Beside a surface grinder stands a flat tank with 110 litres of water-based coolant. Its floor and its straight back exist; design the wall that closes the other three sides. Six tanks a year.

Measure from the back's inner face. The floor reaches out 206 mm at the front end and 416 mm at the rear, and is 1,892 mm long. Its two outer corners are rounded to 48 mm. The back is 1,884 mm long, midway along the floor, and 222 mm high. Lid and pump plate lie flat across the top, 222 mm above the floor, and the 32 kg pump stands on the plate at the rear.

The coolant is about 195 mm deep, but reckon with a tank full to the brim. Fine swarf settles in it and is raked out by hand every week. The joints must stay tight.

One strip of 4 mm S235 goes round all three sides. It is laser-cut and rolled at its two corners, so neither corner has a seam that could leak. Mild steel welds readily to floor and back, and is painted afterwards.

The legs measure 200, 1,892 and 410 mm along the middle of the sheet. This keeps the wall about 4 mm inside the floor's edge, a ledge for the weld outside. The corners have an inside radius of 40 mm, so the outside follows the floor's rounding at the same distance, and a rake gets into them.

The strip is 222 mm high and ends level with the back, so lid and pump plate lie flat.

With the tank full, and the long side held only at its foot, the bending moment is 9.81e-6 × 222³ / 6 = 17.9 N mm for each mm of length. In 4 mm sheet that is 6 × 17.9 / 16 = 6.7 MPa.

The part in FreeCAD (millimetres):

```python
"""Tank wall. x = 0 is the back's inner face; z = 0 is the underside of the 4 mm floor, on which the wall stands."""

import math

import FreeCAD as App
import Part
from FreeCAD import Vector

UP = Vector(0, 0, 1)
SIDES = (-1, 1)
TANK_PLAN, TANK_HEIGHT, TANK_SHEET = [(-870, 1680), (-1070, 1680), (-1280, 3560), (-870, 3560)], 226, 4


def outline(points):
    """A face through (point, corner radius), with a sharp corner where the radius is 0; the last corner is sharp."""
    edges = []
    last = points[-1][0]
    for i, (p, radius) in enumerate(points):
        if radius:
            before = (points[i - 1][0] - p).normalize()
            after = (points[(i + 1) % len(points)][0] - p).normalize()
            half = before.getAngle(after) / 2
            inward = (before + after).normalize()
            reach = radius / math.tan(half)
            start, end = p + before * reach, p + after * reach
            middle = p + inward * (radius / math.sin(half) - radius)
            edges.append(Part.LineSegment(last, start).toShape())
            edges.append(Part.Arc(start, middle, end).toShape())
            last = end
        else:
            edges.append(Part.LineSegment(last, p).toShape())
            last = p
    return Part.Face(Part.Wire(edges))


def folded(spots, thick, radius):
    """The section of a sheet whose middle runs through spots, bent to an inside radius."""
    ways = [(b - a).normalize() for a, b in zip(spots, spots[1:])]
    faces = {side: [] for side in SIDES}
    for spot, before, after in zip(spots, [ways[0], *ways], [*ways, ways[-1]]):
        mitre = UP.cross(before + after) * (1 / (1 + before.dot(after)))
        turn = before.cross(after).z
        for side, face in faces.items():
            p = spot + mitre * (side * thick / 2)
            if abs(turn) < 1e-9:
                face.append((p, 0))
            else:
                face.append((p, radius if turn * side > 0 else radius + thick))
    return faces[-1] + faces[1][::-1]


def tank_plan():
    return [Vector(x - TANK_PLAN[0][0], y - TANK_PLAN[0][1], 0) for x, y in TANK_PLAN]


section = outline(folded(tank_plan(), TANK_SHEET, 40))
section.translate(UP * TANK_SHEET)

result = section.extrude(UP * (TANK_HEIGHT - TANK_SHEET))
Part.show(result)
```
